- A lute's head ends in a wooden tail that gets knocked against walls. This part takes the knocks, and a teacher must be able to change it by hand.
- Datum: the middle of the tail's end.
- The tail is 68 mm wide with parallel sides, and 28 mm thick in the middle. Its end is rounded in plan to a 46 mm radius.
- Its front is curved to 135 mm lengthwise and 60 mm across. Its back is curved to 107 mm lengthwise, about the same axis.
- Nothing may mark the varnish or need a hole in the wood.
- Indoor use, 5 to 35 °C. 300 a year.

With no screw or glue allowed, the cap must hold by its own spring. It is 0.3 mm a side narrower than the tail, so its two sides grip when it is pushed on. Over the front and back it has 0.3 mm of clearance, and the curved faces do not jam it.

It wraps the end with a lip of 6 mm on front and back. The sides stop 24 mm behind the tail's end. The wall is 1.6 mm throughout.

PETG is tough enough to flex over the tail. At 300 a year a mould does not pay, so it is printed with the hollow up, on supports under the rounded end.

The model, in OpenSCAD:

```openscad
/*
Head guard. A springy cap, drawn unsprung, narrower than the tail that it grips; built about the middle of the tail's end, on its front face.

y points out along the tail, z out of its front. To print it, turn -y up.
*/

$fn = 240;

CROWN_R = 135;
CAMBER_R = 60;
BACK_R = 107;
TAIL = 34;  // half width
TAIL_R = 46;
GUARD_T = 1.6;
GUARD_LIP = 6;
GUARD_L = 24;
// a side: clear of crown and back, sprung across the tail's width
GUARD_PLAY = 0.3;
GUARD_PINCH = 0.3;

// The round that ends the head's tail, moved out by `out`.
module tail_round(out) {
    translate([0, -TAIL_R, -CAMBER_R])
        cylinder(r = TAIL_R + out, h = 1.5 * CAMBER_R);
}

// The tail of the head, made larger by `wide` at its sides and by `out` elsewhere.
module head_block(out = 0, wide = 0) {
    x = TAIL + wide;
    back = BACK_R - out;
    intersection() {
        translate([0, 0, -CROWN_R])
            rotate([0, -90, 0])
                rotate([0, 0, -30])
                    rotate_extrude(angle = 60)
                        intersection() {
                            translate([CROWN_R - CAMBER_R, 0])
                                circle(r = CAMBER_R + out);
                            translate([back, -x])
                                square([CAMBER_R, 2 * x]);
                        }
        tail_round(out);
    }
}

intersection() {
    difference() {
        head_block(GUARD_T + GUARD_PLAY, GUARD_T - GUARD_PINCH);
        tail_round(-GUARD_LIP);
        head_block(GUARD_PLAY, -GUARD_PINCH);
    }
    cube([2 * TAIL_R, 2 * GUARD_L, 2 * CAMBER_R], center = true);
}
```
